Carries a servo motor's power connector and its earth connection. Origin on the mounting pad, under the connector's centre; z up, y toward the motor's front.

- Pad on the rear bracket: x ±41.5, y −26.5 to 8. M4 threads at x ±36.5, y 2.5 and −21.
- Lead window in the pad: 28 x 21 mm, corner radius 4, centred at y −8, to be sealed.
- In front of the pad (y over 8) the motor's frame lies 7 mm lower.
- Connector: 44.5 mm square plate, four M3 on a 34.9 mm square; its back is 34.9 mm across and reaches 9 mm down with its solder cups.
- Earth: M4 screw with an 8 mm ring lug inside the box, reached from above.
- The box must earth to the bracket through its seat.
- Height: 40 mm at most below the connector's gasket.
- IP67; 20,000 a year.

The connector is wider than the pad is deep, so the box is a tower on two feet whose front overhangs the pad. An apron there hangs 6 mm down and stays 1 mm clear of the frame. A drain notch in its edge lets water out.

It is die-cast in A380, with the feet, both gasket seats and the earth screw's boss milled. The feet bear on bare metal, which earths the box. The window is sealed in its own step, 3.5 mm wide and 1.2 mm deep.

The tower is 27 mm high. Its room is 38.5 mm square and leaves four corner posts for the M3 screws. Pins cored into the posts from below thin them, and stop more than 3 mm short of the threads' drilled ends, so no leak path opens. The two rear pins cut 0.7 mm into the outer corners of the window's step. That leaves 2.8 mm of seat there, and a 3 mm gasket laid in the middle of the step still bears on 2.5 mm. The earth screw has a boss at y 13 that runs down into the apron, which gives a blind M4 thread 8.5 mm deep.

The model, in build123d:

```python
"""Terminal box."""

import functools
import math
from build123d import *

BRACKET_AT = 112
BACK_AT = 146.5
STOCK = 0.5
DRAFT = 1.2
CORE_DRAFT = 2
CAST_R = 1.5
WINDOW_W, WINDOW_L, WINDOW_R, WINDOW_AT = 28, 21, 4, 128  # way of the leads
BOX_AT = 120
BOX_HALF, BOX_FRONT, BOX_BULGE, BOX_BACK, BOX_H, BOX_R, BOX_DRAFT, SKIRT_H = 25.5, 24, 1.5, 23, 27, 3, 2, 6
FEET_HALF, FOOT_SEAT_H, FOOT_RIB_H, FOOT_RIB_W = 41.5, 4.5, 7, 13
SHOULDER_HALF, SHOULDER_H, COVE_R, STEP_H = 31.5, 8.5, 4.5, 13
DRAIN_W, DRAIN_H = 14, 1.5
FOOT_SCREW_X = 36.5
FOOT_SCREWS_AT = (117.5, 141)
FOOT_HOLE = 4.5
BOX_ROOM, BOX_FLOOR, BOX_POST_D, BOX_PIN_D, BOX_PIN_H, APRON_WALL = 38.5, 4, 6.6, 4.6, 13, 2.6
EARTH_Y, EARTH_SEAT, EARTH_BOSS_D, EARTH_THREAD = 13, 7, 8.5, 8.5
BOX_RECESS_W = 3.5
BOX_RECESS_DEEP = 1.2
POWER_HOLES = 34.9
POWER_THREAD = 8
THREAD_PITCH = {3: 0.5, 4: 0.7, 5: 0.8, 6: 1}


def slope(degrees):
    return math.tan(math.radians(degrees))


def square_of(side):
    return [(i * side / 2, j * side / 2) for i, j in ((1, 1), (-1, 1), (-1, -1), (1, -1))]


FOOT_SCREWS = [(i * FOOT_SCREW_X, BOX_AT - at) for i in (-1, 1) for at in FOOT_SCREWS_AT]
FEET_FRONT, FEET_BACK = BOX_AT - BRACKET_AT, BOX_AT - BACK_AT


def outline(points, plane=Plane.XY):
    """A face through (u, v) corners; a third number rounds that corner."""
    with BuildSketch(plane) as s:
        Polygon(*[p[:2] for p in points], align=None)
        for u, v, r in (p for p in points if len(p) > 2):
            fillet(s.vertices().sort_by_distance((u, v, 0))[0], r)
    return s.sketch


def profile(points):
    """A half section through (radius, z) corners, to revolve about z."""
    return outline(points, Plane.XZ)


def tapped_hole(d, depth):
    """A blind thread that goes down from z = 0, with its tap drill 3 pitches deeper."""
    core, drilled = (d - THREAD_PITCH[d]) / 2, depth + 3 * THREAD_PITCH[d]
    with BuildPart() as p:
        revolve(profile([(0, 0), (d / 2, 0), (d / 2, -depth), (core, -depth), (core, -drilled), (0, -drilled - core / slope(59))]), Axis.Z)
    return p.part


def taper_pin(d, z0, z1, draft=CORE_DRAFT):
    """A core pin or boss that is d across at z0 and narrows toward z1."""
    with BuildPart() as p:
        revolve(profile([(0, z0), (d / 2, z0), (d / 2 - abs(z1 - z0) * slope(draft), z1), (0, z1)]), Axis.Z)
    return p.part


def cast_pocket(field, top, floor, angle):
    """What a die forms between ribs: the field at top, narrowing toward floor, rounded there."""
    mouth = Plane((0, 0, top), z_dir=(0, 0, floor - top))
    with BuildPart() as p:
        extrude(field.moved(Pos(0, 0, top)), abs(floor - top), mouth.z_dir)
        draft(p.faces() - p.faces().filter_by(Plane.XY), mouth, angle)
        fillet(p.edges().filter_by_position(Axis.Z, floor - 0.01, floor + 0.01), CAST_R)
    return p.part


def cast_pockets(section, top, floor, angle=CORE_DRAFT):
    return [cast_pocket(field, top, floor, angle) for field in section.faces()]


def window_section(grow=0):
    with BuildSketch() as s:
        with Locations((0, BOX_AT - WINDOW_AT)):
            RectangleRounded(WINDOW_W + 2 * grow, WINDOW_L + 2 * grow, WINDOW_R + grow)
    return s.sketch


def feet_section():
    return outline([(x, y, 1.5) for x, y in ((-FEET_HALF, FEET_BACK), (FEET_HALF, FEET_BACK), (FEET_HALF, FEET_FRONT), (-FEET_HALF, FEET_FRONT))])


def tower_section(back):
    with BuildSketch() as s:
        with BuildLine():
            Polyline((-BOX_HALF, BOX_FRONT), (-BOX_HALF, back), (BOX_HALF, back), (BOX_HALF, BOX_FRONT))
            ThreePointArc((BOX_HALF, BOX_FRONT), (0, BOX_FRONT + BOX_BULGE), (-BOX_HALF, BOX_FRONT))
        make_face()
        fillet(s.vertices(), BOX_R)
    return s.sketch


def box_room_section():
    with BuildSketch() as s:
        Rectangle(BOX_ROOM, BOX_ROOM)
        with Locations(*square_of(POWER_HOLES)):
            Circle(BOX_POST_D / 2, mode=Mode.SUBTRACT)
        fillet(s.vertices(), 2.4)
    return s.sketch


def box_cores():
    """What the lower die forms in the terminal box: the drain in the apron's edge; the leads' window, a hollow in the apron, and a pin under each post"""
    with BuildPart() as p:
        with BuildSketch(Plane.XY.offset(-STOCK)):
            add(window_section())
        extrude(amount=BOX_FLOOR + STOCK + 2, taper=CORE_DRAFT)
        with BuildSketch(Plane.XY.offset(-SKIRT_H)) as hollow:
            with Locations((0, FEET_FRONT + 0.8 + APRON_WALL)):
                Rectangle(2 * (BOX_HALF - APRON_WALL), BOX_FRONT - FEET_FRONT - 2 * APRON_WALL, align=(Align.CENTER, Align.MIN))
            with Locations((0, EARTH_Y)):
                Circle(EARTH_BOSS_D / 2, mode=Mode.SUBTRACT)
            fillet(hollow.vertices(), 1.5)
        extrude(amount=SKIRT_H + 0.5, taper=3)
        with BuildSketch(Plane.XY.offset(-SKIRT_H)):
            with Locations((0, BOX_FRONT)):
                Rectangle(DRAIN_W, 4 * APRON_WALL)
        extrude(amount=DRAIN_H, taper=30)
        with Locations(*square_of(POWER_HOLES + 1.5)):
            add(taper_pin(BOX_PIN_D, -STOCK, BOX_PIN_H))
    return p.part


@functools.cache
def box_casting():
    """The terminal box as cast: a tower on two feet, whose front hangs down over the frame; the die parts under the feet."""
    sole, middle, length = Plane.XY.offset(-STOCK), (FEET_FRONT + FEET_BACK) / 2, FEET_FRONT - FEET_BACK
    with BuildPart() as p:
        with BuildSketch(sole):
            add(tower_section(-BOX_BACK))
        extrude(amount=BOX_H + 2 * STOCK, taper=BOX_DRAFT)
        with BuildSketch(sole):
            add(tower_section(FEET_FRONT + 0.6))
        extrude(amount=STOCK - SKIRT_H, taper=BOX_DRAFT)
        with BuildSketch(sole):
            add(feet_section())
        extrude(amount=FOOT_SEAT_H + STOCK, taper=BOX_DRAFT)
        with BuildSketch(sole):
            with Locations((0, middle)):
                Rectangle(2 * SHOULDER_HALF, length)
        shoulders = extrude(amount=SHOULDER_H + STOCK, taper=BOX_DRAFT, mode=Mode.PRIVATE)
        with BuildSketch(Plane.XZ):
            with Locations(*[(s * SHOULDER_HALF, FOOT_SEAT_H + COVE_R) for s in (1, -1)]):
                Circle(COVE_R)
        add(shoulders - extrude(amount=length, both=True, mode=Mode.PRIVATE))  # coves blend the feet into the tower
        with BuildSketch(sole):
            with Locations((0, middle)):
                RectangleRounded(2 * FEET_HALF, FOOT_RIB_W, 1.5)
        extrude(amount=FOOT_RIB_H + STOCK, taper=BOX_DRAFT)
        with BuildSketch(sole):
            with Locations((0, FEET_BACK + 5)):
                RectangleRounded(2 * (BOX_HALF - 1), 10, 1.5)
        extrude(amount=STEP_H + STOCK, taper=BOX_DRAFT)
        # Room for the receptacle's back between four posts, the earth screw's boss, and cores from below
        add(cast_pockets(box_room_section(), BOX_H + STOCK, BOX_FLOOR, DRAFT), mode=Mode.SUBTRACT)
        with Locations((0, EARTH_Y)):
            add(taper_pin(EARTH_BOSS_D + 0.4, BOX_FLOOR, EARTH_SEAT + STOCK, 4))
        add(box_cores(), mode=Mode.SUBTRACT)
        with Locations(*square_of(POWER_HOLES)):
            add(taper_pin(2.3, BOX_H + STOCK, BOX_H - POWER_THREAD + 1), mode=Mode.SUBTRACT)
        with Locations(*FOOT_SCREWS):
            add(taper_pin(FOOT_HOLE + 0.5, -STOCK, FOOT_SEAT_H, 3), mode=Mode.SUBTRACT)
    return p.part


with BuildPart() as p:
    add(box_casting())
    split(bisect_by=Plane.XY.offset(BOX_H), keep=Keep.BOTTOM)
    with Locations((0, FEET_FRONT + 0.3, 0)):
        Box(100, 50, 5, align=(Align.CENTER, Align.MAX, Align.MAX), mode=Mode.SUBTRACT)
    with Locations(*[(x, y, BOX_H) for x, y in square_of(POWER_HOLES)]):
        add(tapped_hole(3, POWER_THREAD), mode=Mode.SUBTRACT)
    extrude(window_section(BOX_RECESS_W), BOX_RECESS_DEEP, mode=Mode.SUBTRACT)
    with Locations((0, EARTH_Y, EARTH_SEAT)):
        Cylinder(EARTH_BOSS_D / 2 + 0.5, 2 * STOCK, align=(Align.CENTER, Align.CENTER, Align.MIN), mode=Mode.SUBTRACT)  # spot face
        add(tapped_hole(4, EARTH_THREAD), mode=Mode.SUBTRACT)

result = p.part
```
